- Insulates one side of a coil from the iron in a 200 V motor, and from the next coil, which may belong to another phase.
- Datum: motor axis; u runs outward along the tooth's centreline, v across it.
- Tooth: 4.6 wide from u = 18.3 to the yoke's face at u = 24.8; its tip is 6.8 wide, with an underside sloping inward by 30°. Slot corners have a 0.5 radius. Teeth are spaced at 30°, and a like liner lies beyond the plane midway between them.
- Iron stack: 42 long. At each end an end insulator, as wide as the tooth, stands 1.5 high. Its inner cheek, 8.2 wide, overhangs the liner's end from 1.7 up and holds the wire outside u = 18.5.
- Wire: 0.56, wound tight against the liner from u = 18.5 outward. Each coil stays 0.25, measured along v, from the plane midway between the teeth. Epoxy resin is then cast into the slots under vacuum.
- Surface path from wire to iron: at least 1.5 mm everywhere. Test voltage 1500 V.
- Winding temperature to 130 °C.
- Two per tooth, twelve teeth: 2.4 million a year.

Every tenth of a millimetre here is taken from the copper, so a film does the job: 0.2 polyester, cut on a steel-rule die and folded three times over a hot former.

The strip starts under the tooth's tip and reaches v = 4.2, which is 0.8 past the tip's edge. It then follows the tooth's flank and the yoke. The last fold brings it back along the plane between the teeth, as far in as u = 19, as a flap between neighbouring coils. It stays 0.03 short of that plane, so that two flaps fit back to back. The coils begin 0.5 further in than the flaps, and no film parts them there. The resin does: it is 0.48 thick, which at 10 kV/mm holds 4.8 kV against the test's 1.5.

It is 45 long and stands 1.5 past each end of the stack, beside the end insulators. With its own thickness, the way from wire to iron is then 1.7. Under the tip it is longer: 1.1 from the innermost wire to the strip's edge, 0.2 across the edge and 0.9 back to the iron, 2.2 in all.

The folds have a radius of 0.5 outside, to match the slot's corners, and 0.3 inside.

CAD program (CadQuery, mm):

```python
"""Slot liner. Film folded round one side of a coil: from under the tooth's tip along tooth and yoke, and back as a flap between the phases.

It stands past both ends of the stack and laps the insulators, so that no way from wire to iron is shorter than 1.7."""

from math import cos, radians, sin, tan
import cadquery as cq

teeth, layers, sheet_t = 12, 84, 0.5
stack_l = layers * sheet_t
pitch = 360 / teeth
yoke_u = 24.8
tooth_w = 4.6
tip_u = 18.3
tip_slope = 30
slot_r = 0.5
liner_t, liner_lap, liner_lip, flap_u, flap_play = 0.2, 1.5, 4.2, 19, 0.03
coil_u1 = yoke_u - liner_t


def flap_v(u, inset=0):
    """The liner's flap lies along the plane between two teeth."""
    return u * tan(radians(pitch / 2)) - (flap_play + inset) / cos(radians(pitch / 2))


def bends(points):
    """Picks the upright edges at the inner points of a line."""
    return lambda e: any((e.Center() - cq.Vector(u, v, 0)).Length < 1e-3 for u, v in points[1:-1])


half, slope = tooth_w / 2, radians(tip_slope)
lip = (tip_u - (liner_lip - half) * tan(slope), liner_lip)
inner_u = flap_u + liner_t * sin(radians(pitch / 2))
iron = [(flap_u, flap_v(flap_u)), (yoke_u, flap_v(yoke_u)), (yoke_u, half), (tip_u, half), lip]
coil = [(inner_u, flap_v(inner_u, liner_t)), (coil_u1, flap_v(coil_u1, liner_t)), (coil_u1, half + liner_t),
        (tip_u + liner_t * tan(radians(45) - slope / 2), half + liner_t), (lip[0] + liner_t * cos(slope), lip[1] + liner_t * sin(slope))]
liner_l = stack_l + 2 * liner_lap

result = (
    cq.Workplane("XY")
    .workplane(offset=-liner_l / 2)
    .polyline(iron + coil[::-1])
    .close()
    .extrude(liner_l)
    .edges("|Z")
    .filter(bends(coil))
    .fillet(slot_r - liner_t)
    .edges("|Z")
    .filter(bends(iron))
    .fillet(slot_r)
)
```
